Eight capped microtubes, 10.8 mm in diameter with 13 mm rims and 39 to 40.6 mm long, have to spin at 7,000 rpm with their tips at 44 mm radius or more. A full tube weighs 3.4 g and pulls outward with about 62 N; loads run from one opposite pair to all eight. The rotor drops onto a hub. From the hub's seat plane, a cone of 17.2 mm diameter narrows upward at 20° to the axis. Two sprung hooks catch an edge of 15.0 mm bore at height 4.5. Four dogs, the corners of a 17.2 mm square, lie from 0.3 to 3 mm below the seat, with tops gabled at 33°. A fixed cover ends 6.5 mm below the seat, with a recess of 12 mm radius round the hub; the bowl's floor is at -25.5. The rotor is washed and wiped with ethanol. We make 20,000 a year.

Tubes at 45° on a 21 mm ring leave about 3.5 mm between rims and put the tips at 49 mm. The material is PC-ABS, injection moulded.

Closed sloping sleeves would need eight angled pins in the mould. Instead each tube gets a flat rim seat, an 11.0 mm hole and a U-shaped cradle on its outer side only. Two mould halves can then shut on each other across the holes. At rest the tubes droop to 34° and swing out as the rotor spins.

The dish slopes at 40° and thickens from 2.5 mm to 3.4 mm toward its foot. The 1.5 mm cradle walls spread at 30° and blend into it with a 7 mm radius, because 44 N of each tube's pull goes through them. A test with one opposite pair must prove them.

The bore copies the hub's cone. Below it a 17.5 mm square socket has sides that come to points, so a rotor put on askew turns into line.

The part in CadQuery (millimetres):

```python
"""Rotor."""

from math import radians, sin, tan
import cadquery as cq

DRAFT = 1
GAP = 0.3
ROTOR_WALL = 2.5
ROTOR_R = 45.5
ROTOR_H = 15.5
DISH_R = 13
DISH_ANGLE = 40
DISH_T = 3.4  # the dish's wall thickens toward its foot, on the underside
PLACES = 8
HOLE_D, HOLE_ALONG = 11, 10.8  # tube 1.5 and tube 2 hole
REST_LEAN, SPIN_LEAN, TUBE_LIFT = 34, 45, 0.2  # tubes droop at rest and swing out into their cradles
CRADLE_R, CRADLE_W, CRADLE_T, CRADLE_Z = 40, 8.4, 1.5, -0.3
FLARE_AT, FLARE_L, FLARE_ANGLE, BLEND_R = 30, 12, 30, 7  # a cradle's walls spread and blend into the dish
BORE_D = 15
SQUARE = 17.5
CONE_D, CONE_ANGLE, BORE_L = SQUARE - GAP, 20, 4.5  # the cone on which a rotor sits
SOCKET_H, RAMP_ANGLE = 6.3, 30
TUBE_D = 10.8
TUBE_RIM = 13
Y, Z = (0, 1, 0), (0, 0, 1)
HOLE = (cq.Location((DISH_R, 0, ROTOR_WALL), Y, -DISH_ANGLE)
        * cq.Location((HOLE_ALONG, 0, 0.4), Y, DISH_ANGLE - SPIN_LEAN))
DROOP = (HOLE * cq.Location((HOLE_D / 2, 0, 0), Y, SPIN_LEAN - REST_LEAN)
         * cq.Location((-TUBE_D / 2 - 0.02, 0, TUBE_LIFT)))
TURNS = [cq.Location((0, 0, 0), Z, (k + 0.5) * 360 / PLACES)
         for k in range(PLACES)]  # the hub's clips face gaps between the tubes


def slope(angle):
    return tan(radians(angle))


def profile(*corners, plane="XZ"):
    """A sketch through corners (u, v), or (u, v, radius) where they are rounded."""
    points = [corner[:2] for corner in corners]
    sketch = cq.Sketch().polygon([*points, points[0]])
    for u, v, radius in (corner for corner in corners if len(corner) == 3):
        sketch = sketch.reset().vertices(cq.selectors.NearestToPointSelector((u, v, 0))).fillet(radius)
    return cq.Workplane(plane).placeSketch(sketch.reset())


def turned(*corners):
    """A profile revolved about the Z axis."""
    return profile(*corners).revolve(360, (0, 0, 0), (0, 1, 0))


def both_sides(*corners):
    """The corners of a right half, followed by their mirror images."""
    return [*corners, *[(-u, *rest) for u, *rest in reversed(corners)]]


def rounded_square(width, radius):
    return cq.Workplane("XY").placeSketch(cq.Sketch().rect(width, width).vertices().fillet(radius).reset())


def drive_socket():
    """A rotor's boss and square rim. The rim's sides come to points, which slide off the hub's dogs and turn it into line."""
    side = SQUARE / 2 + 2
    ramps = [(0, -SOCKET_H), *both_sides((side, side * slope(RAMP_ANGLE) - SOCKET_H), (side, 1))]
    points = (
        profile(*ramps).extrude(side, both=True)
        .union(profile(*ramps, plane="YZ").extrude(side, both=True))
    )
    boss = turned((0, 0), (BORE_D / 2 + 3, 0), (BORE_D / 2 + 3, ROTOR_WALL), (BORE_D / 2 + 1.5, BORE_L), (0, BORE_L))
    return (
        rounded_square(SQUARE + 3, 3.5).extrude(-SOCKET_H - 1, taper=DRAFT)
        .cut(rounded_square(SQUARE, 2).extrude(-SOCKET_H - 1, taper=-DRAFT))
        .intersect(points)
        .union(boss)
    )


def cone_z(r):
    """Height at which the seat's cone has narrowed to this radius."""
    return (CONE_D / 2 - r) / slope(CONE_ANGLE)


def rotor_bore():
    r = BORE_D / 2
    return turned((0, 0), (CONE_D / 2, 0), (r, cone_z(r)), (r, BORE_L), (0, BORE_L))


def cradles():
    """U-shaped walls under the skirt, in which the spinning tubes lie down to their middles."""
    root, toe = [(HOLE * cq.Location((HOLE_D / 2 - 1.3, 0, -along))).toTuple()[0] for along in (3.7, 22)]
    half = CRADLE_W / 2
    flare = both_sides((half, FLARE_AT + 4), (half, FLARE_AT, BLEND_R), (half + FLARE_L * slope(FLARE_ANGLE), FLARE_AT - FLARE_L))

    def slot(inset, taper):
        return (
            cq.Workplane("XY", origin=(FLARE_AT, 0, CRADLE_Z))
            .slot2D(2 * (CRADLE_R - FLARE_AT - inset), CRADLE_W - 2 * inset)
            .extrude(ROTOR_H, taper=taper)
        )

    wall = (
        profile(*flare, plane=cq.Plane((0, 0, CRADLE_Z), (0, -1, 0), (0, 0, 1)))
        .extrude(ROTOR_H, taper=-DRAFT)
        .union(slot(0, -DRAFT))
        .cut(slot(CRADLE_T, DRAFT))
    )
    part = cq.Workplane(obj=wall.val().moved(TURNS[0]))
    for turn in TURNS[1:]:
        part = part.union(cq.Workplane(obj=wall.val().moved(turn)))
    return part.intersect(
        turned((DISH_R + 2, 0), (root[0], root[2], BLEND_R), (toe[0], toe[2]), (ROTOR_R - 1.5, 1),
               (30, ROTOR_H - 1.5))
    )


def tube_room():
    """Flat seat for a tube's rim, its hole, its bed in the cradle with a rounded end, and room for it to droop."""
    r, rim = HOLE_D / 2, TUBE_RIM / 2 + 0.2
    spun = turned((0, 1), (rim + 1.2, 1), (rim, 0), (r, 0), (r, -19, 8), (r + 1, -24), (0, -24))
    tube = cq.Workplane("XY").cylinder(8, TUBE_D / 2)
    return cq.Workplane(obj=spun.val().moved(HOLE)).union(
        cq.Workplane(obj=tube.val().moved(DROOP * cq.Location((0, 0, -3))))
    )


crest = DISH_R + (ROTOR_H - ROTOR_WALL) / slope(DISH_ANGLE)
shift, under = ROTOR_WALL * slope(DISH_ANGLE / 2), ROTOR_H - ROTOR_WALL
foot = DISH_R + shift + (DISH_T - ROTOR_WALL) / sin(radians(DISH_ANGLE))
beds, room = cradles(), tube_room()
rotor = (
    turned((0, 0), (0, ROTOR_WALL), (DISH_R, ROTOR_WALL, 2), (crest, ROTOR_H, 2),
           (32, ROTOR_H, 2.4), (32.4, under), (ROTOR_R, 1.5, 1), (ROTOR_R - 1.7, -0.4, 1),
           (30.2, under - 1.4, 1), (30, under), (crest + shift, under), (foot, 0, 4))
    .union(drive_socket())
    .cut(rotor_bore())
)
pad = cq.Solid.makeCone(TUBE_RIM / 2, TUBE_RIM / 2 + 1, 1.5, cq.Vector(0, 0, 0), cq.Vector(0, 0, -1))
for turn in TURNS:  # pads square to the spinning tubes
    rotor = rotor.union(cq.Workplane(obj=pad.moved(turn * HOLE)))
rotor = rotor.union(beds)
for turn in TURNS:
    rotor = rotor.cut(cq.Workplane(obj=room.val().moved(turn)))

result = rotor
```
